Please design the outer side wall of a pallet shuttle's welded frame, 600 a year. Datum: mid-length, belly underside.

Four wheel cartridges sit at x = ±171.5 and ±317.5, 60 high: 64 mm spigot, 94 mm flange, four M6 on a 78 mm circle. Each wheel puts 3.5 kN 28 mm outside the wall. Lift bearings are bored and screwed to a wall 119 mm inboard, at x = ±435, 64 high. Their M8 screws (64 along, 86 up) and 47 mm rollers are fitted through yours. Guide rollers, 50 x 10, poke out 4 mm at x = ±384, 0.5 high; their blocks take M6 screws at ±12, 40 high. Above 30 high, bulkheads cross at x = ±507. Below that, close the sides to the end panels, whose inner faces are at ±556. These are 3 mm sheet, and fold in under the belly over a 14 mm chamfer, as far as x = ±515.5. Covers rest at 129 high. Brackets need M4 pairs, 20 apart, at x = ±92 (68.5 high), 0 (94 high), and ±88 and ±484 (38 high). Single M4 holes take the fairing's tabs at x = ±244.5 (102 high) and cable clips at x = 160 and 330 (118.5 high). A ranging laser takes two more at x = 498 (61.5 and 95.5 high). Leads pass through 16 mm holes at x = 0 (44 high) and 481 (85 high). Seen from outside, x runs to the right; both sides take the same part.

The wall must hold four wheels in line and still let tools through to the lift. I use 10 mm S355, laser cut. The wheel seats are bored after welding, with 96 mm spot faces 1 mm deep, so that distortion doesn't tilt the cartridges. One wheel's moment is 3.5 kN × 28 mm = 98 N m. Shared by two screws 55 mm from the other pair, that is 0.9 kN a screw, so M6 threads in the remaining 9 mm are enough.

Windows of 66 mm at the lift axes pass the boring bar and the 47 mm rollers. Four 16 mm holes round each pass the M8 screws' heads and key. Notches 54 wide and 17 high clear the guide rollers, and countersunk holes above them take the blocks' screws flush. The top edge ends at the bulkheads; toes below 30 high run on to x = ±555.5 and close the ends. Tapped M4 holes take the brackets.

The model, in CadQuery:

```python
"""Side plate, drawn lying on its inner face: x runs along the shuttle from mid-length, y is the height over the belly's underside, and z = 10 is the outer face."""

import math
import cadquery as cq

HALF_L = 559
DECK_Z = 131
SKIRT_Z = 22
BELLY_CHAMFER = 14
SEAM_X = 515
SEAM = 0.5
SKIN_T, THIN_T = 3, 2  # covers and panels; fairings and brackets
PANEL_X = HALF_L - SKIN_T
SIDE_EYE_X = 92
SIDE_EYE_Z = 88
TAB_SCREW_Z = 102
HOOD_AT = (-480, 78.5)
PLATE_T = 10
WEB_T = 8
BULKHEAD_X = SEAM_X - WEB_T
TOE_Z = 30
WELL_HOLE_Z = 44
RIB_HOLE_AT = (441, 106)
BORING_WINDOW_D, DRIVER_HOLE_D = 66, 16  # in the side plates, in line with the lift bearings and their screws
SMALL_GROMMET_D = 16
CLIP_XS = (160, 330)
CLIP_SCREW = 12.5
LASER_X = 481
LASER_SCREWS = ((17, -17), (17, 17))
LASER_LEAD = (481, 85)
PITCH, TEETH, LINKS = 12.7, 13, 36  # 08B chain over two equal sprockets


def centres(pitch, teeth, links):
    """The distance between two equal sprockets at which a chain closes without slack."""
    return (links - teeth) * pitch / 2


AXLE_Z = 60
OUTER_X = 317.5
INNER_X = OUTER_X - centres(PITCH, TEETH, LINKS)
HOUSING_D = 64
HOUSING_FLANGE_D = 94
HOUSING_PCD = 78
SPOT_D, SPOT_DEPTH = HOUSING_FLANGE_D + 2, 1  # the flange's seat, faced square to the bores
GUIDE_X = 384
GUIDE_D = 50
ROLLER_BLOCK_Z = 17
ROLLER_BLOCK_SCREWS = (24, 23)
CRANK_X = 435
CRANK_Z = 64
LIFT_SCREWS = (64, 86)
EYE = (31, 20, 11)
BRACKET_SCREWS = 20
BRACKET_SCREW_DROP = 14
FOOT_BRACKET_XS = (88, 484)
PUCK_Z = 108
CLEAR = {3: 3.4, 4: 4.5, 5: 5.5, 6: 6.6, 8: 9, 10: 11}
SINK = 2.24  # ISO 10642 head over thread diameter
SIDES = (-1, 1)


def corners(width, height, x=0, y=0):
    return [(x + i * width / 2, y + j * height / 2) for i in SIDES for j in SIDES]


def square_on(circle):
    return corners(circle / math.sqrt(2), circle / math.sqrt(2))


AXLE_XS = (OUTER_X, INNER_X, -INNER_X, -OUTER_X)
SIDE_BRACKETS = [(s * SIDE_EYE_X, SIDE_EYE_Z - EYE[2] / 2) for s in SIDES] + [(0, PUCK_Z)]
FOOT_BRACKETS = [(s * x, SKIRT_Z + THIN_T) for x in FOOT_BRACKET_XS for s in SIDES]
ROLLER_BLOCK_HOLES = [(i * GUIDE_X + j * ROLLER_BLOCK_SCREWS[0] / 2, ROLLER_BLOCK_Z + ROLLER_BLOCK_SCREWS[1]) for i in SIDES for j in SIDES]
LASER_HOLES = [(LASER_X + x, HOOD_AT[1] + z) for x, z in LASER_SCREWS]
TAB_XS = [s * (OUTER_X + INNER_X) / 2 for s in SIDES]
CLIP_HOLES = [(x, RIB_HOLE_AT[1] + CLIP_SCREW) for x in CLIP_XS]


def bracket_holes(brackets, drop=BRACKET_SCREW_DROP):
    return [(x + s * BRACKET_SCREWS / 2, z - drop) for x, z in brackets for s in SIDES]


toe, low, top = PANEL_X - SEAM, SKIN_T + SEAM, DECK_Z - THIN_T
heel = HALF_L - BELLY_CHAMFER - 1.5
half = [(SEAM_X, 0), (SEAM_X, low), (heel, low), (toe, low + toe - heel), (toe, TOE_Z), (BULKHEAD_X, TOE_Z), (BULKHEAD_X, top)]

notches = (
    cq.Workplane("XY")
    .pushPoints([(s * GUIDE_X, 0) for s in SIDES])
    .rect(GUIDE_D + 4, 2 * ROLLER_BLOCK_Z)
    .extrude(PLATE_T)
    .edges("|Z")
    .fillet(3)
)

# one of the four driver holes opens into the roller's notch
driver_slots = (
    cq.Workplane("XY")
    .pushPoints([(s * (CRANK_X - LIFT_SCREWS[0] / 2), 0) for s in SIDES])
    .slot2D(2 * CRANK_Z - LIFT_SCREWS[1] + DRIVER_HOLE_D, DRIVER_HOLE_D, 90)
    .extrude(PLATE_T)
)
driver_holes = [(x, z) for s in SIDES for x, z in corners(*LIFT_SCREWS, s * CRANK_X, CRANK_Z) if abs(x) > CRANK_X or z > CRANK_Z]

plate = (
    cq.Workplane("XY")
    .polyline(half + [(-x, z) for x, z in half[::-1]])  # the toes close the belly's ends
    .close()
    .extrude(PLATE_T)
    .cut(notches)
    .cut(driver_slots)
)

result = (
    plate.faces(">Z")
    .workplane(origin=(0, 0, PLATE_T))
    .pushPoints([(0, WELL_HOLE_Z), LASER_LEAD])
    .hole(SMALL_GROMMET_D)
    .pushPoints([(s * CRANK_X, CRANK_Z) for s in SIDES])
    .hole(BORING_WINDOW_D)
    .pushPoints(driver_holes)
    .hole(DRIVER_HOLE_D)
    .pushPoints([(x, AXLE_Z) for x in AXLE_XS])
    .cboreHole(HOUSING_D, SPOT_D, SPOT_DEPTH)
    .pushPoints([(x + i, AXLE_Z + j) for x in AXLE_XS for i, j in square_on(HOUSING_PCD)])
    .hole(6)
    .pushPoints(
        bracket_holes(SIDE_BRACKETS)
        + bracket_holes(FOOT_BRACKETS, -BRACKET_SCREW_DROP)
        + LASER_HOLES
        + CLIP_HOLES
        + [(x, TAB_SCREW_Z) for x in TAB_XS]
    )
    .hole(4)
    .pushPoints(ROLLER_BLOCK_HOLES)
    .cskHole(CLEAR[6], SINK * 6, 90)
)
```
